Please design the plate that carries the inboard bearing of a track's drive sprocket. All sizes are from the sprocket's axis.

- The bearing has a 95 mm square flange, 13 thick, with M10 x 25 bolts at ±35 both ways. It seats 25 mm from the sprocket's mid-plane; the sprocket is 15 thick. Its 42 mm hub runs through to the bearing.
- The plate stands on a steel channel whose top lies 63 mm below the axis and ends 154 mm ahead of it.
- A 40 x 60 upright beam butts against its inboard face, centred 204 ahead and 33 below. A 60 mm square block stands against the other face, 228 ahead and 33 below.
- The track's guide horns sweep round at 70 mm radius.

The bearing pushes forward with up to 1.6 kN. Wet sand gets everywhere. 40 a year.

The bearing bolts decide the thickness. Nuts behind the plate would sit almost against the sprocket, out of reach, so I tap the plate itself. At 8 mm it gives M10 a fair thread, and the bolts end 4 mm past it, still 5.5 mm from the sprocket.

It is laser-cut mild steel, with its holes finished on the drill press. Round the bearing the plate is 100 mm square. With 12 mm corner radii the corners lie 66 mm from the axis, inside the horns' 70. The centre hole is 46 mm, 2 mm clear of the hub all round.

Forward of that, the plate runs 266 mm ahead, so channel, beam and block all weld to it. A 90 x 60 window takes out about 0.3 kg. Beside it 53 mm of plate is left, and 1,600 / (53 x 8) is about 4 MPa.

The model, in CadQuery:

```python
"""Inner cheek."""

import cadquery as cq

CHANNEL_TOP = 170
SPROCKET = (1284, 233)
CHEEK_T = 8
BLOCK = 60
BLOCK_Y = 1056
SPROCKET_HUB_D = 42
UCF_HOLES = [(x, y) for x in (-35, 35) for y in (-35, 35)]  # UCF205


def plate(outline, t, holes=(), corner=3):
    """A flat piece with rounded corners; holes: (places, diameter)."""
    piece = cq.Workplane("XY").polyline(outline).close().extrude(t)
    if corner:
        piece = piece.edges("|Z").fillet(corner)
    for places, d in holes:
        piece = piece.cut(cq.Workplane("XY").pushPoints(places).circle(d / 2).extrude(t))
    return piece


def sprocket_cheek(bolts):
    low, front = CHANNEL_TOP - SPROCKET[1], BLOCK_Y - BLOCK / 2 - 8 - SPROCKET[0]
    line = [(front, low), (-75, low), (-50, -50), (50, -50), (50, 50), (-150, 50), (front, 4)]
    return plate(line, CHEEK_T, [([(0, 0)], SPROCKET_HUB_D + 4), (UCF_HOLES, 10), *bolts], 12)


window = (
    cq.Workplane("XY")
    .center(-120, -5)
    .rect(90, 60)
    .extrude(CHEEK_T)
    .edges("|Z")
    .fillet(20)
)
cheek = sprocket_cheek([]).cut(window)

result = cheek
```
